The floor of this machine cabinet stays open so that mill scale falls through. One member crosses it, ties the front and rear bottom rails together and bears the post that holds the motor.
- The rails' inner faces are 437 mm apart. Each has a flange at its foot that reaches 23.5 mm inward, with an inside bend radius of 1.5 mm.
- The post is 40 mm wide along the rails and 30 mm deep. Its centre is 43.5 mm from the rear rail's inner face, and its foot 15 mm above the flanges.
- The post presses down with up to 250 N, the motor's whole weight, and the belts push its foot sideways along the rails with up to 590 N.
- Scale and cement dust must not collect on it or in it.
- Quantity: 800 a year.

A channel with its open side down suits an open floor: it gives the post a flat seat and can't fill with scale. I fold it from 1.5 mm DC01, cut by laser.

On a bare flat web scale and dust would lie, over 377 mm in front of the post and 27 mm behind it. So both stretches carry a ridged roof, folded from the same sheet and welded to the web. Its sides slope at 60°, too steep for scale to rest on, and its ridge is rounded to 3 mm, where nothing can pile up. It is 34 mm wide, like the flat of the web, and 27 mm high. An unbroken weld along each foot fills the rounding of the channel's bend beside it.

The roofs end 1 mm short of the post, so that it goes down between them. The post is then welded to the web along its two sides and to the roofs' ends, which closes the gaps. At the rails the roofs stay open, to let out the air from under them and from the vent hole in the post's rear wall.

The channel is 40 mm wide, like the post, so the post's side walls stand straight above the channel's legs and don't dent the web. Its height of 15 mm brings the seat to the post's foot.

The length is 434 mm. That leaves 1.5 mm at each end, so the tie lies flat on the rails' flanges and clears the radius in their bends.

The post stands close to the rear rail, which keeps bending low. The roofs break off there, so I count on the channel alone. Its weight gives 250 × 42 × 392 / 434 = 9,500 N mm, and on a section of about 177 mm³ that is 54 MPa. Sideways the channel is much stiffer: 590 N gives 22,400 N mm on about 1,150 mm³, or 19 MPa.

The model, in CadQuery:

```python
"""Cross tie, with a roof over its web on both sides of the motor post."""

import cadquery as cq

FRAME_T = 1.5
CAB_W = 440
TIE_W = 40
TIE_H = 15
MOTOR_POST_W = 30
MOTOR_POST_Y = 175  # its centre, from the tie's middle toward the rear
POST_GAP = 1  # between the post and each roof, closed by a weld
ROOF_W = TIE_W - 4 * FRAME_T  # the flat of the web
ROOF_H = 30  # to the sharp corner, before the ridge is rounded

length = CAB_W - 4 * FRAME_T

channel = (
    cq.Workplane("XY")
    .box(TIE_W, length, TIE_H, centered=(True, True, False))
    .edges("|Y and >Z")
    .fillet(2 * FRAME_T)
)
inside = (
    cq.Workplane("XY")
    .box(TIE_W - 2 * FRAME_T, length, TIE_H - FRAME_T, centered=(True, True, False))
    .edges("|Y and >Z")
    .fillet(FRAME_T)
)

def ridge(width, radius):
    """A solid ridge along the whole web, rounded at its top."""
    return (
        cq.Workplane("XZ", origin=(0, length / 2, TIE_H))
        .polyline([(-width / 2, 0), (width / 2, 0), (0, width / ROOF_W * ROOF_H)])
        .close()
        .extrude(length)
        .edges("|Y and >Z")
        .fillet(radius)
    )


wall = FRAME_T * ((ROOF_W / 2) ** 2 + ROOF_H**2) ** 0.5 / ROOF_H  # the sloping sheet, measured level
post_room = (
    cq.Workplane("XY", origin=(0, MOTOR_POST_Y, TIE_H))
    .box(TIE_W, MOTOR_POST_W + 2 * POST_GAP, ROOF_H, centered=(True, True, False))
)
roofs = ridge(ROOF_W, 2 * FRAME_T).cut(ridge(ROOF_W - 2 * wall, FRAME_T)).cut(post_room)

result = channel.cut(inside).union(roofs)
```
